The upper floor inside the robot's drum carries the mast for arms and head, and most of the electronics. Datum: the drum's axis; x to the side, y to the rear.

- Four pillars with M8 studs at x ±140, y ±122 mm.
- Mast foot, 90 mm square: four M8 bolts on a 64 mm square, and two 5 mm pins at y ±34.
- Drum, 206 mm inside radius, lowered over the deck with a sensor already in its front. The sensor is 22 mm wide, reaches in to y -195, and its lead hangs at y -180.
- Speaker bracket: two M4 at x ±30, y 174.
- Also a circuit board (six M3), a 220 mm rail (two M4, 180 mm apart) and a voice module (two M3, 50 mm apart).
- Battery and signal leads come up from below.

The mast brings 100 N m when a guest leans on the tray. Indoors, dry; 200 a year.

I make it a 400 mm disc, which leaves 6 mm to the drum all round, laser-cut from 5 mm aluminium.

The mast's 100 N m reaches the pillars as 100 / 0.244 = 410 N up on one side and down on the other. At the edge of the mast's foot, 77 mm from the pillars, that bends the deck with 32 N m. If only the foot's own 90 mm of width carried it, the stress would be 32,000 / 375 = 85 MPa, under half the alloy's yield strength. At 5 mm the plate also takes M3 and M4 threads directly, so the electronics need no nuts underneath.

The board goes on one side and the rail on the other, with the mast between them. Two 30 mm holes with grommets keep battery leads apart from signal leads. A notch at the front, 40 mm wide and 30 mm deep, lets the sensor and its lead pass.

The model, in FreeCAD:

```python
"""Top deck."""

import FreeCAD as App
import Part
from FreeCAD import Vector

SIDES = (1, -1)
CLEAR = {3: 3.4, 4: 4.5, 5: 5.5, 6: 6.6, 8: 9}  # ISO 273 clearance holes
PILLARS = [(x * 140, y * 122) for x in SIDES for y in SIDES]
DECK_R, DECK_T = 200, 5
GUIDE_Y = -125
GROMMET_HOLE = 30
TOP_GROMMETS = ((45, 85), (-55, GUIDE_Y))
SONAR_NOTCH = (40, 30)  # the body's sonar and its lead pass the top deck here
FLANGE_PITCH = 64
MAST_PIN_D = 5
MAST_PINS = [(0, s * 34) for s in SIDES]
BRACKET_SCREW = 20
RAIL_X = 122
RAIL_Y = 0
RAIL_L = 220
BOARD_X = -120
BOARD_SCREWS = (80, 140)
BOARD_POSTS = [*((a * BOARD_SCREWS[0] / 2, b * BOARD_SCREWS[1] / 2) for a in SIDES for b in SIDES), (24, 0), (-24, 0)]
VOICE_Y = -140
VOICE_SCREW = 25
SPEAKER_Y = 194


def grid(dx, dy, x=0, y=0):
    return [(x + a * dx / 2, y + b * dy / 2) for a in SIDES for b in SIDES]


def holes(*patterns):
    """Cylinders for round holes; each pattern is a diameter and its places."""
    return [Part.makeCylinder(d / 2, DECK_T, Vector(x, y, 0)) for d, places in patterns for x, y in places]


SPEAKER_BRACKET_HOLES = [(s * 30, SPEAKER_Y - BRACKET_SCREW) for s in SIDES]
RAIL_HOLES = [(RAIL_X, RAIL_Y + s * (RAIL_L / 2 - 20)) for s in SIDES]
BOARD_HOLES, VOICE_HOLES = [(BOARD_X + x, y) for x, y in BOARD_POSTS], [(s * VOICE_SCREW, VOICE_Y) for s in SIDES]


def deck(*patterns):
    plate = Part.makeCylinder(DECK_R, DECK_T)
    return plate.cut(holes((CLEAR[8], PILLARS), *patterns))


plate = deck(
    (CLEAR[8], grid(FLANGE_PITCH, FLANGE_PITCH)),
    (MAST_PIN_D, MAST_PINS),
    (GROMMET_HOLE, TOP_GROMMETS),
    (4, RAIL_HOLES + SPEAKER_BRACKET_HOLES),
    (3, BOARD_HOLES + VOICE_HOLES),
)
notch = Part.makeBox(SONAR_NOTCH[0], 2 * SONAR_NOTCH[1], DECK_T, Vector(-SONAR_NOTCH[0] / 2, -DECK_R - SONAR_NOTCH[1], 0))
notch = notch.makeFillet(8, [e for e in notch.Edges if e.BoundBox.ZLength > DECK_T / 2])

result = plate.cut(notch).removeSplitter()
Part.show(result)
```
